- Outer cover for the calf of a toy dog's right hind leg, in the body colour. No fastener may show from outside.
- Datum: x forward from the hip's axis, y outward from the leg's seam, z up from the sole.
- It closes on the leg's inner half at y = 0. There a 2.2 × 8 mm tapping screw comes outward at x = -14, z = 13.8. Its head seats 2.6 mm inside the seam, and a recess round it is 4.5 mm across and 1 mm deep.
- In front it meets a dark frame, which stands 6.2 mm out from the seam and whose edge runs through x, z = (-12.6, 3), (-10, 9), (-9.8, 14.7), (-12.6, 20) and (-12.1, 28).
- Two round hubs stand beside it: 11.2 mm across at (-8, 23.6) and 9.2 mm at (-8.4, 5.6).
- It takes the knocks when the 330 g toy falls over or is dropped from 0.9 m.
- 100,000 a year.

One hidden screw has to hold the cover, so the screw sets its depth. Of the 8 mm length, 5.4 mm reaches past the seam, and the hole runs 0.5 mm further. A cover 6.8 mm deep leaves 0.9 mm of plastic over the hole's end.

The boss is 4.4 mm across. Its spigot, 4.3 mm across and 1 mm long, enters the recess and fixes the position. The edge against the frame, which follows it with a gap of 0.15 mm, stops the cover from turning on its one screw. The same gap is kept at the hubs.

Between the hubs, the wall along the frame is only 0.8 mm thick, because the boss stands close to it. With a wall of 1.3 mm the slit between them, 5.5 mm deep, would be 0.5 mm wide at the seam and 0.3 mm at its bottom, and the blade of mould steel that forms it would soon break. The thinner wall makes the steel 0.8 to 1 mm thick. In a knock the frame, 0.15 mm away, backs this wall.

It is an injection moulding in ABS, parted at the seam. Elsewhere the wall is 1.3 mm, and the surface rolls over from the rim like a pillow, which stiffens so small a shell and leaves no sharp edge for a child's fingers at the back. Along the frame, though, the surface is cut off at its full depth and stands 0.6 mm above the frame. Left square, this edge would be sharp, so it is rounded to a radius of 0.5 mm, drawn as four narrow flats. At the hubs the edge stays square, since they stand higher, by 0.2 mm at their rims and 1.4 mm at their caps, and shield it.

CAD program (CadQuery, mm):

```python
"""Calf cover right. It is drawn as a left one and mirrored, so outward from the seam is -y."""

import math
import cadquery as cq

GAP = 0.15  # between mouldings that meet
DRAFT = math.tan(math.radians(1))
CORE_DRAFT = math.tan(math.radians(0.6))  # ribs and deep bosses
RIM_THINNING = 0.85  # sculpted walls thin toward the rim, for the core's draft
SCREW_PILOT = 1.7
SCREW_LENGTH = 8
BOSS_D = 4.4
SPIGOT, WELL_FLOOR = 1.0, 2.6
ANKLE_Z = 5.6
LEG = dict(
    hubs=((-8, 23.6, 11.2), (-8.4, ANKLE_Z, 9.2)),
    cover=((-8.7, 31), (-13.7, 28.3), (-17.2, 23.3), (-18.5, 16), (-17.3, 8.7), (-13.3, 3.3), (-7, 3), (-3.5, 10), (-3, 20), (-4.3, 28)),
    cover_edge=[(-22, 30), (-22, 3), (-12.8, 3.2), (-10, 9), (-9.8, 14.7), (-12.6, 20), (-12.1, 28), (-13, 29)],
    cover_thick=6.8, cover_screw=(-14, 13.8),
)
COVER_EDGE = ((0, 0), (0.25, 0.4), (1, 0.72), (2.3, 0.92), (3.8, 1))
FRAME_ROUND = ((0.69, -0.04), (0.31, 0.04), (0.145, 0.145), (0.04, 0.31), (-0.04, 0.69))  # how far under the top, and how far in: a radius of 0.5 in four flats, run on at both ends
LEG_WALL = 1.3
FRAME_WALL = 0.8  # along the frame, so that the mould's steel beside the boss is stout


def inset(outline, by, smooth=False):
    """The outline moved inward, corner by corner."""
    spots = [cq.Vector(*p) for p in outline]
    hand = math.copysign(1, sum(a.cross(b).z for a, b in zip(spots, spots[1:] + spots[:1])))
    moved = []
    for before, p, after in zip(spots[-1:] + spots[:-1], spots, spots[1:] + spots[:1]):
        n1, n2 = (cq.Vector(0, 0, hand).cross(d).normalized() for d in (p - before, after - p))
        if smooth:
            q = p + (n1 + n2).normalized() * by
        else:
            q = p + (n1 + n2) * (by / max(1 + n1.dot(n2), 0.3))
        moved.append((q.x, q.y))
    return moved


def slab(outline, *tiers):
    """One outline through tiers of (h, inset), with straight faces between them."""
    wires = [cq.Wire.makePolygon([cq.Vector(x, h, z) for x, z in inset(outline, by)], close=True) for h, by in tiers]
    return cq.Workplane(obj=cq.Solid.makeLoft(wires, True))


def drafted(outline, start, end, by=0.0):
    """An outline, inset by `by` at start, that narrows toward end."""
    return slab(outline, (start, by), (end, by + abs(end - start) * DRAFT))


def turned(at, *profile):
    """A round feature along y at (x, z). The profile is (diameter, h) from one end to the other."""
    plane = cq.Plane(
        origin=(at[0], 0, at[1]),
        xDir=(math.cos(1), 0, math.sin(1)),
        normal=(-math.sin(1), 0, math.cos(1)),
    )
    points = [(0, profile[0][1]), *((d / 2, h) for d, h in profile), (0, profile[-1][1])]
    return cq.Workplane(plane).polyline(points).close().revolve(360, (0, 0), (0, 1))


def post(at, d, tip, root):
    """A boss or a bore of diameter d at tip, with draft toward root."""
    return turned(at, (d, tip), (d + 2 * abs(root - tip) * DRAFT, root))


def pin(at, d, root, tip):
    """A short straight peg with a lead-in at its tip."""
    lead = math.copysign(0.3, tip - root)
    return turned(at, (d, root), (d, tip - lead), (d - 0.6, tip))


def deep_seat(at, d, mouth, floor):
    """A hole along y that is d across at its floor and widens, for the draft, to a lead-in."""
    wide = d + 2 * (floor - mouth) * CORE_DRAFT * 1.2
    return turned(at, (wide + 0.4, mouth - 0.2), (wide + 0.4, mouth), (wide, mouth + 0.2), (d, floor))


def closed_spline(points):
    return cq.Edge.makeSpline(points, periodic=True, parameters=list(range(len(points) + 1)))


def net(rings):
    """Points on a smooth surface through rings of (h, points), closer and more evenly spaced. Between rings it never overshoots."""
    rows = []
    for h, points in rings:
        curve = closed_spline([cq.Vector(x, h, z) for x, z in points])
        rows.append([c for k in range(2 * len(points)) for c in curve.positionAt(k / 2, mode="parameter").toTuple()])
    steps = [math.dist(a, b) for a, b in zip(rows, rows[1:])]
    rates = [[(v - u) / h for u, v in zip(a, b)] for a, b, h in zip(rows, rows[1:], steps)]
    inner = [[2 * p * q / (p + q) if p * q > 0 else 0 for p, q in zip(a, b)] for a, b in zip(rates, rates[1:])]
    ends = [[r * min(max((3 - s / r) / 2, 0.6), 1.5) if r else 0 for r, s in zip(rates[k], inner[k])] for k in (0, -1)]
    slopes, grid, count = [ends[0], *inner, ends[1]], [], 3 * len(rings) - 2
    for i in range(count):
        s, k = i * sum(steps) / (count - 1), 0
        while k < len(steps) - 1 and s > steps[k]:
            s, k = s - steps[k], k + 1
        t, h = s / steps[k], steps[k]
        row = [(1 + 2 * t) * (1 - t) ** 2 * a + t * (1 - t) ** 2 * h * p + t * t * (3 - 2 * t) * b + t * t * (t - 1) * h * q
            for a, b, p, q in zip(rows[k], rows[k + 1], slopes[k], slopes[k + 1])]
        grid.append([cq.Vector(*row[j : j + 3]) for j in range(0, len(row), 3)])
    return grid


def skin(rings):
    """A sculpted body from its open rim (the first ring) to its crown."""
    wires = [cq.Wire.assembleEdges([closed_spline(row)]) for row in net(rings)]
    return cq.Workplane(obj=cq.Solid.makeLoft(wires))


def spigot(at):
    return pin(at, BOSS_D - 0.1, 0.5, -SPIGOT)


def pilot(at):
    """From the spigot's end to half a millimetre past the screw's tip."""
    return deep_seat(at, SCREW_PILOT - 0.05, -SPIGOT, SCREW_LENGTH - WELL_FLOOR + 0.5)


def pillow(outline, thick, edge, depth=0.0):
    """A half shell that rolls over from its outline, or the surface at a depth under it."""
    rim, top = depth * RIM_THINNING, thick - depth
    return skin([
        (top * share or -min(depth, 0.3), inset(outline, rim + by * (1 - rim / edge[-1][0] / 1.5), smooth=True))
        for by, share in edge
    ])


def cover_body(leg, edge, depth=0.0):
    """A pillow inside its edge and clear of the hubs, or the room in it."""
    body = pillow(leg["cover"], leg["cover_thick"], COVER_EDGE, depth)
    body = body.intersect(drafted(edge, -1, 12, GAP + depth))
    for x, z, d in leg["hubs"]:
        body = body.cut(post((x, z), d + 2 * (GAP + depth), -1, 12))
    return body


def frame_round(leg):
    """All that lies under the round on the cover's edge along the frame."""
    top = leg["cover_thick"]
    wall = GAP + (top + 1) * DRAFT
    return slab(leg["cover_edge"], (-1, 0), *((top - down, wall + inward) for down, inward in FRAME_ROUND))


def shin_cover(leg):
    screw = leg["cover_screw"]
    roomy = inset(leg["cover_edge"], FRAME_WALL - LEG_WALL)  # the room comes closer to the frame
    room = cover_body(leg, roomy, LEG_WALL).cut(post(screw, BOSS_D, 0, 12))
    return (
        cover_body(leg, leg["cover_edge"])
        .intersect(frame_round(leg))
        .cut(room)
        .union(spigot(screw))
        .cut(pilot(screw))
    )


left = shin_cover(LEG)

result = left.mirror("XZ")
```
